An actuator's swivel mount rides sideways on a flat guide. This part carries the mount. Datum: the centre of its rear face, on the guide.

- Guide: 240 mm high. Two hooked strips hold the part to it, with M12 threads at heights ±135 mm, x = ±88 and ±125 mm.
- In front, two swivel lugs with M12 threads at heights ±112 mm, x = 0 and ±50 mm, and 8 mm dowel holes at x = ±25 mm.
- The pivot lies 96 mm ahead of the front face. The actuator's tail, 56 mm thick, ends 94 mm behind the pivot, and a sensor head, 31 mm across its corners, at 104 mm; a 5 mm lead bends off beside it. All swing ±20° up and down and ±15° sideways.
- Load: 32 kN to and fro.
- During tests it must stay put against 8.3 kN along the guide.
- 10 a year.

The sensor head needs a hole. Its corners lie √(104² + 15.6²) = 105 mm from the pivot, so at the plate's front face, 96 mm away, they can swing out to 43 mm from the centre. The window is 130 mm wide, which leaves 22 mm all round for the lead.

The plate is 330 × 300 mm. To hold still, four M16 screws press brass pads on the guide. At 60 N m they give 75 kN, gripped on two faces: 15 kN even at a friction of 0.1. Their pads sit in recesses 8.5 mm deep, and 24.5 mm of thickness leaves 16 mm of thread, one diameter.

Bending is moderate, and worst beside the window, where 200 mm of width are left. With the force level, 16 kN × 23 mm between lug and strip gives about 18 MPa there. The clamp screws add a steady 94 MPa at most: 37.5 kN a side × 50 mm from the pads to the strip's screws. Tilted by 20°, the force also pushes up or down at the pivot with 32 kN × sin 20° = 10.9 kN, 108 mm ahead of the middle of the plate's thickness. If one lug takes it all, half of that 1.2 kN m crosses the window and adds 30 MPa. Together that is 142 MPa, about two fifths of the plate's yield strength of 345 MPa. The lugs' screws enter from behind, sunk 13 mm to clear the guide. S355 is laser-cut from 25 mm plate, then ground flat and drilled.

CAD program (build123d, mm):

```python
"""Carriage plate."""

from dataclasses import dataclass
from functools import cache
from math import radians, tan
from build123d import *

PLAY = 0.05  # a side, between machined faces that slide
Z = Vector(0, 0, 1)
SIDES = (-1, 1)
CARRIAGE_W = 330
CARRIAGE_H = 300
CARRIAGE_T = 24.5
WINDOW_D = 130
GIB_Z = 135
GIB_SCREW_X = (-125, -88, 88, 125)
CLAMPS = [(a * 135, b * 85) for a in SIDES for b in SIDES]
CLAMP_PAD_T = 8
LUG_T = 30
LUG_SCREW_X, LUG_DOWEL_X = (-50, 0, 50), (-25, 25)
BRIDGE_T = 35
BRIDGE_Z = 62
GIMBAL_H = BRIDGE_Z + BRIDGE_T
LUG_Z = GIMBAL_H + PLAY
PITCH = {4: 0.7, 5: 0.8, 6: 1, 8: 1.25, 10: 1.5, 12: 1.75, 16: 2, 20: 2.5}
CLEARANCE = {5: 5.5, 6: 6.6, 8: 9, 10: 11, 12: 13.5, 16: 17.5, 20: 22}
CAP_HEAD = {5: (8.5, 4), 6: (10, 5), 8: (13, 6), 10: (16, 8), 12: (18, 10)}
LEAD_IN, DRILL_POINT = 0.5, 140
RAMP_ANGLE = 20


@dataclass(frozen=True)
class Drilling:
    """A hole from `at` into the face that looks along `out`; kind is drill, tap, ream or bore. ramps: for seals, at the mouth and the far end."""
    at: Vector
    out: Vector
    kind: str
    d: float
    depth: float
    through: bool = False
    recess: tuple = (0, 0)
    fine: float = 0
    ramps: tuple = (0, 0)

    @property
    def pitch(self):
        return self.fine or PITCH[self.d]

    @property
    def drill_d(self):
        return round(self.d - self.pitch + 0.01, 1) if self.kind == "tap" else self.d - 0.2 * (self.kind == "ream")

    @property
    def drill_depth(self):
        return self.depth + (3 * self.pitch if self.kind == "tap" else 1 * (self.kind == "ream"))

    @property
    def seat(self):
        """Where a screw's head bears."""
        return Plane(self.at - self.out * self.recess[1], z_dir=self.out).location


def ramp_length(rise):
    return rise / tan(radians(RAMP_ANGLE))


def holes(kind, d, depth, out, level, spots, **more):
    """Equal holes in the face at `level` along `out`; spots give the two other coordinates, in the order x, y, z."""
    k = [abs(v) for v in out].index(1)
    return [Drilling(Vector(*p[:k], level, *p[k:]), out, kind, d, depth, **more) for p in spots]


def screw_holes(d, depth, out, level, spots, sunk=0):
    recess = (CAP_HEAD[d][0] + (2 if d > 8 else 1), sunk) if sunk else (0, 0)
    return holes("drill", CLEARANCE[d], depth, out, level, spots, through=True, recess=recess)


LUG_MIDS = [s * (LUG_Z + LUG_T / 2) for s in (1, -1)]
GIB_SCREW_HOLES = screw_holes(12, CARRIAGE_T, Z, CARRIAGE_T, [(x, s * GIB_Z) for s in SIDES for x in GIB_SCREW_X])
LUG_SCREW_HOLES = screw_holes(12, CARRIAGE_T, -Z, 0, [(x, y) for y in LUG_MIDS for x in LUG_SCREW_X], sunk=13)
CARRIAGE_HOLES = (GIB_SCREW_HOLES + LUG_SCREW_HOLES
                  + holes("ream", 8, CARRIAGE_T, -Z, 0, [(x, y) for y in LUG_MIDS for x in LUG_DOWEL_X], through=True)
                  + holes("tap", 16, CARRIAGE_T, -Z, 0, CLAMPS, through=True, recess=(20, CLAMP_PAD_T + 0.5)))


def spin(points, mode=Mode.ADD, plane=Plane.XZ):
    """Revolves an outline of (radius, height) about the plane's upright axis."""
    with BuildSketch(plane) as section:
        Polygon(*points, align=None)
    revolve(section.sketch, Axis(plane.origin, plane.y_dir), mode=mode)


def hole_section(h):
    r, (recess_d, sunk), lead = h.d / 2, h.recess, LEAD_IN * (h.kind != "drill")
    (rise, run), (far_rise, far_run) = ((ramp, ramp_length(ramp)) if ramp else (lead, lead) for ramp in h.ramps)
    mouth = [(recess_d / 2, 0), (recess_d / 2, -sunk), (r, -sunk)] if sunk else [(r + rise, 0), (r, -run)] if lead else [(r, 0)]
    if h.through or h.kind == "bore":
        end = [(r, far_run - h.depth), (r + far_rise, -h.depth)] if h.through and h.kind == "bore" else [(r, -h.depth)]
        return (0, 0), *mouth, *end, (0, -h.depth)
    step = [(r, -h.depth), (h.drill_d / 2, -h.depth)] if lead else []
    return (0, 0), *mouth, *step, (h.drill_d / 2, -h.drill_depth), (0, -h.drill_depth - h.drill_d / 2 / tan(radians(DRILL_POINT / 2)))


@cache
def hole_room(section):
    with BuildPart() as room:
        spin(section)
    return room.part


def drill(table):
    if table:
        add([Plane(h.at, z_dir=h.out).location * hole_room(hole_section(h)) for h in table], mode=Mode.SUBTRACT)


def carriage_outline():
    with BuildSketch() as outline:
        RectangleRounded(CARRIAGE_W, CARRIAGE_H, 3)
        Circle(WINDOW_D / 2, mode=Mode.SUBTRACT)  # room for the sensor's lead
    return outline.sketch


outline = carriage_outline()
thickness = CARRIAGE_T
table = CARRIAGE_HOLES

with BuildPart() as piece:
    extrude(outline, thickness, dir=Z)
    drill(table)

result = piece.part
```
